The thin middle tube of a model telescope must plug into a turned collar and be screwed there. The tube is aluminium, 116.5 mm in outside radius with a 1.5 mm wall. The collar's seat is 125 mm in radius and 10 mm deep, and the tube's end stands at the bottom of it. Six M4 × 20 screws enter radially every 60° from 0°, in the middle of the seat's depth, with their heads seated at 134 mm radius. The tube has 4.5 mm holes for them. Fill the gap and give the screws a thread, for about 10 N m of bending from the parts in front. The joint is taken apart only for repair. Two a year.

The tube's wall would give an M4 screw only two threads, so the thread has to be in the piece that fills the gap. A full ring also holds the rolled tube round at its end, which six loose blocks wouldn't.

I cut it by laser from 10 mm 5052-H32 plate, then drill, tap and anodise it. It runs from 116.7 to 124.8 mm radius: 0.2 mm inside for the adhesive that fixes it to the tube, and 0.2 mm outside so that it slides into the collar.

That leaves 8.1 mm of thread, twice the screw's diameter. The screws' tips reach 114 mm radius, through the tube's wall, and so pin ring and tube together even if the bond fails. The worst one takes about 2 × 10 / (6 × 0.12) = 28 N.

CAD program (OpenSCAD, mm):

```openscad
// Middle spigot.

$fn = 96;

FIT = 0.2;
JOINT_SCREWS = 6;
MIDDLE_R = 116.5;
COLLAR_SEAT_R = 125;
SPIGOT_L = 10;
COLLAR_R = 134;
RING_THREAD = 22;
eps = 0.01;

module ring(r0, r1, z0, z1) {
    translate([0, 0, z0])
        difference() {
            cylinder(r = r1, h = z1 - z0, $fn = 360);
            translate([0, 0, -eps])
                cylinder(r = r0, h = z1 - z0 + 2 * eps, $fn = 360);
        }
}

// Radial holes, sunk inward from radius r.
module holes(count, r, z, d, depth, above = 1) {
    for (k = [0 : count - 1])
        rotate([0, 0, k * 360 / count])
            translate([r - depth, 0, z])
                rotate([0, 90, 0])
                    cylinder(d = d, h = depth + above);
}

difference() {
    ring(MIDDLE_R + FIT, COLLAR_SEAT_R - FIT, 0, SPIGOT_L);
    holes(JOINT_SCREWS, COLLAR_R, SPIGOT_L / 2, 4, RING_THREAD);
}
```
